Two of the four deck quarters on a 3 m data buoy carry a cable conduit, a manhole and a mooring bollard; the yard needs 40 such quarters a year. The deck is a 6 degree cone between radius 252 mm at the hatch and the hull's side at 1,410 mm. From the quarter's centreline, an upright conduit 32 mm across passes at -13 degrees, radius 1,142; a manhole flange 540 mm across sits square to the deck at +13 degrees, radius 1,030; and a bollard post 70 mm across passes square to the deck at +36 degrees, radius 1,270. The post can be snatched sideways with 10 kN, and a second plate holds its foot about 160 mm further down. A 4 mm bulkhead runs under the deck at +32 degrees and is welded to it. All joints are welded and must keep the sea out.

A sideways snatch reaches this plate in its own plane, because the post runs through it to a second support. That is why 4 mm S235 is enough here, with a doubler round the post, and why the post gets an opening rather than a weld on top.

The plate is laser cut flat and rolled to the cone. Both pipes and the flange have 1.5 mm of root gap all round, set by two nibs each: 25 mm wide at post and flange, 16 mm at the small conduit. The conduit's opening is cut for an upright tube, the other two for parts that stand square to the deck.

With these positions the bollard's opening ends 162 mm from the butt with the next quarter, about 207 mm from the manhole, 104 mm from the hull's side and 50 mm from the bulkhead, so the post's own weld stands clear. The doubler's doesn't: it is 150 mm across, and its edge comes within 12 mm of the bulkhead, on the plate's other face. The second of those two fillets is laid only when the first has cooled, to spare the 4 mm plate between them. A slit from the manhole to the rim lets the plate roll evenly past its largest hole and is then welded shut.

The part in FreeCAD (millimetres):

```python
"""Conduit deck plate. The quarter that holds a conduit's stub, a manhole and a bollard."""

import math
import FreeCAD as App
import Part
from FreeCAD import Vector


def sin(angle):
    return math.sin(math.radians(angle))


def cos(angle):
    return math.cos(math.radians(angle))


def tan(angle):
    return math.tan(math.radians(angle))


def polar(r, azimuth):
    return r * cos(azimuth), r * sin(azimuth)


touch = 0.1  # where one piece is clamped on another and fillet-welded
root_gap, nib_w, nib_angles = 1.5, 25, (90, 180)  # in the plating's butts and round what passes it; two nibs set the gap, and are dressed back where the fit comes up tight
slit_turn = 4  # a large opening is slit to the plate's rim, so that the plate rolls true and closes round its pipe or flange; the slit is welded shut
hull_r = 1410
skin = 4
deck_slope = 6
deck_overhang, deck_azimuths = 4, (13, 103, 193, 283)  # the deck laps over the side, and no seam crosses an opening
frame_azimuths = (0, 90, 180, 270)
manhole_r, manhole_azimuths = 1030, (26, 116, 206, 296)
cover_d = 540
bollard_r, bollard_azimuths = 1270, (49, 229)
bollard_d = 70
coaming_r = 258
coaming_t = 6
conduit_d = 32
stub_r = 1142
origin, z_axis = Vector(0, 0, 0), Vector(0, 0, 1)


def deck_z(r):
    """The deck's upper face."""
    return (hull_r - r) * tan(deck_slope)


deck_line = [(r, deck_z(r) - skin / 2 / cos(deck_slope)) for r in (coaming_r - coaming_t, hull_r + deck_overhang)]
quarter = 90 - math.degrees(touch / hull_r)


def turn(azimuth):
    return App.Placement(origin, App.Rotation(z_axis, azimuth))


def on_deck(azimuth, r):
    """Square to the deck, with x down its slope."""
    return turn(azimuth) * App.Placement(Vector(r, 0, deck_z(r)), App.Rotation(Vector(0, 1, 0), deck_slope))


def along_plate(line, azimuth):
    """Lies on a plate's mid-surface at its outer edge, with x toward its inner one."""
    inner, outer = [Vector(*polar(r, azimuth), z) for r, z in line]
    across = Vector(*polar(1, azimuth + 90), 0)
    return App.Placement(outer, App.Rotation(inner - outer, across * -1, (outer - inner).cross(across), "ZXY"))


def butt_edge(plate, line, azimuth):
    """Sets the plate's edge at that azimuth back by the root gap, but for two nibs."""
    length = math.dist(*line)
    gap = Part.makeBox(length + 20, 2 * root_gap, 2 * skin, Vector(-10, -root_gap, -skin))
    for x in (length / 4, length * 3 / 4):
        gap = gap.cut(Part.makeBox(nib_w, 4 * root_gap, 4 * skin, Vector(x - nib_w / 2, -2 * root_gap, -2 * skin)))
    return plate.cut(gap.transformed(along_plate(line, azimuth).toMatrix()))


def slit(plate, line, azimuth, at_r):
    """From the opening at that place to the plate's outer edge."""
    (r0, _), (r1, _) = line
    length = math.dist(*line) * (r1 - at_r) / (r1 - r0)
    box = Part.makeBox(2 * length, root_gap, 2 * skin, Vector(-length, -root_gap / 2, -skin))
    return plate.cut(box.transformed(along_plate(line, azimuth + slit_turn).toMatrix()))


def cone_plate(line, arc):
    """A sector of the hull's skin, centred on +x."""
    a, b = [Vector(r, 0, z) for r, z in line]
    out = Vector(a.z - b.z, 0, b.x - a.x).normalize() * (skin / 2)
    section = Part.Face(Part.makePolygon([a - out, b - out, b + out, a + out, a - out]))
    plate = section.rotated(origin, z_axis, -arc / 2).revolve(origin, z_axis, arc)
    return butt_edge(plate, line, arc / 2)


def nibs(d):
    """The two nibs of an opening, drawn as rays from its middle."""
    width = min(nib_w, d / 2)
    ray = Part.makeBox(d, width, 40, Vector(0, -width / 2, -20))
    first, second = [ray.rotated(origin, z_axis, a) for a in nib_angles]
    return first.fuse(second)


def round_opening(plate, place, d):
    """The opening for a pipe or flange that stands square to the plate, with the root gap all round it."""
    bore = Part.makeCylinder(d / 2 + touch, 40, Vector(0, 0, -20))
    gap = Part.makeCylinder(d / 2 + root_gap, 40, Vector(0, 0, -20))
    gap = gap.rotated(origin, z_axis, nib_angles[0]).cut(nibs(d))  # its seam lies in a nib
    for tool in (bore, gap):
        plate = plate.cut(tool.transformed(place.toMatrix()))
    return plate


def pipe_opening(plate, line, azimuth, at_r, d):
    """The opening for an upright pipe, with the root gap all round it, cut square to the cone whose mid-surface runs along that line."""
    (r0, z0), (r1, z1) = line
    rise = (z1 - z0) / (r1 - r0)

    def on_cone(p):
        r = math.hypot(p.x, p.y)
        return Vector(p.x, p.y, z0 + (r - r0) * rise), Vector(-rise * p.x / r, -rise * p.y / r, 1).normalize()

    def plug(gap, seam):
        rim = []
        for a in range(seam, seam + 360, 10):
            out = Vector(*polar(1, azimuth + a), 0)
            tilt = abs(on_cone(centre + out * (d / 2))[1].dot(out))
            rim.append(on_cone(centre + out * (d / 2 + gap + tilt * skin / 2)))
        ends = []
        for height in (-15, 15):
            points = [p + normal * ((height - (p - centre).dot(square)) / normal.dot(square)) for p, normal in rim]
            curve = Part.BSplineCurve()
            curve.interpolate(Points=points, PeriodicFlag=True)
            ends.append(Part.Wire([curve.toShape()]))
        return Part.makeLoft(ends, True, True)

    centre, square = on_cone(Vector(*polar(at_r, azimuth), 0))
    along = Vector(*polar(1, azimuth), rise)
    place = App.Placement(centre, App.Rotation(along, square.cross(along), square, "ZXY"))
    gap = plug(root_gap, nib_angles[0]).cut(nibs(d).transformed(place.toMatrix()))  # its seam lies in a nib
    return plate.cut(plug(touch, 0)).cut(gap)


middle = deck_azimuths[0]
deck = cone_plate(deck_line, quarter)
deck = pipe_opening(deck, deck_line, frame_azimuths[0] - middle, stub_r, conduit_d)
deck = round_opening(deck, on_deck(manhole_azimuths[0] - middle, manhole_r), cover_d)
deck = slit(deck, deck_line, manhole_azimuths[0] - middle, manhole_r)
deck = round_opening(deck, on_deck(bollard_azimuths[0] - middle, bollard_r), bollard_d)

result = deck
Part.show(result)
```
